- The turning part of a hub motor: it carries the magnets and drives a gear and a brake disc.
- Datum: a plane across the fixed axle; plus points to the gear.
- Two 6804 bearings (32 outside) lie from -14 to 0. A snap ring of 22.7 outside sits on the axle beyond them, and the part must slide over it.
- Stator: 85 outside, -19 to -1; its windings end at +1.
- Magnet ring: 86 bore, 90.96 outside, 18 long, bonded in around the stator.
- Sun gear: a 24 mm square shank with 6 mm corners, from +2 to +5, bonded in. The reducer starts at +5.5.
- Brake disc: bore 38 with flats 36 apart, from -14.4 to -10.1.
- Surrounding housing: 100 bore.
- 4.4 N m peak, 460 rpm, in a closed dry room. 40 a year.

The magnets need iron behind them, so the bell is steel: C45, milled from a faced disc. All seats are cut in one set-up, because the air gap to the stator is only (86 - 85) / 2 = 0.5 mm and the bearings must run true to the magnets.

The rim is 96 outside and 91 inside. Its 2.5 mm wall closes the magnets' field and leaves 2 mm to the housing. A step to 88 stops the magnet ring in place.

The web is 3 mm thick, from +2 to +5: 1 mm clear of the windings and 0.5 short of the reducer. Its square hole is 24.15 wide, which leaves a gap for the adhesive and passes the snap ring.

A 38 mm hub reaches back inside the stator and holds both bearings against a 29.5 mm step. Flats 36 apart on its end turn the brake disc without any further piece.

CAD program (CadQuery, mm):

```python
"""Rotor bell. Its hub reaches back into the stator; flats on it drive the brake's disc, and a square hole in the web drives the sun."""

import cadquery as cq

LEAD_IN = 0.5
STATOR_U = (-19, -1)
BRAKE_U = (-22, -8)
BELL_BORE = 91
BELL_D = 96
BELL_HUB = 38
BELL_FLATS = 36
WEB_U = (2, 5)
BELL_ROOM = (29.5, 88)  # behind the bearings, and behind the magnets
SUN_SQUARE = 24
SUN_CORNER = 6
SUN_HOLE = SUN_SQUARE + 0.15  # retaining compound fills the gap; the planets centre the sun while it sets
ROTOR_U = -14
BEARINGS = {"608": (8, 22, 7), "698": (8, 19, 6), "6001": (12, 28, 8), "6004": (20, 42, 12), "6202": (15, 35, 11), "6804": (20, 32, 7)}
TIGHT = 0.02
SLIP = 0.02
SEAT_FITS = {"6202": -0.09, "698": SLIP, "6001": SLIP}  # tighter in acetal; H7 where the outer ring stands still and floats; the rest N7
SEATS = {name: outside + SEAT_FITS.get(name, -TIGHT) for name, (_, outside, _) in BEARINGS.items()}


def turn(profile):
    """Revolves (r, z) points about Z."""
    return cq.Workplane("XZ").polyline(profile).close().revolve(360, (0, 0, 0), (0, 1, 0))


def level(z):
    return cq.Workplane("XY").workplane(offset=z)


ROTOR_END = ROTOR_U + 2 * BEARINGS["6804"][2]

seat, hub, c, (s0, s1), (inside, outside) = SEATS["6804"] / 2, BELL_HUB / 2, LEAD_IN, STATOR_U, WEB_U
step, room = (d / 2 for d in BELL_ROOM)
bell = turn([(BELL_BORE / 2 + c, s0), (BELL_D / 2, s0), (BELL_D / 2, outside), (10, outside), (10, inside), (step, inside), (step, ROTOR_END),
             (seat, ROTOR_END), (seat, ROTOR_U + c), (seat + c, ROTOR_U), (hub, ROTOR_U), (hub, inside), (room, inside), (room, s1),
             (BELL_BORE / 2, s1), (BELL_BORE / 2, s0 + c)])
flats = (
    level(ROTOR_U)
    .pushPoints([(s * (BELL_FLATS / 2 + 1), 0) for s in (-1, 1)])
    .rect(2, BELL_HUB)
    .extrude(BRAKE_U[1] - ROTOR_U)
)
sun_hole = level(inside).rect(SUN_HOLE, SUN_HOLE).extrude(outside - inside).edges("|Z").fillet(SUN_CORNER)

result = bell.cut(flats).cut(sun_hole)
```
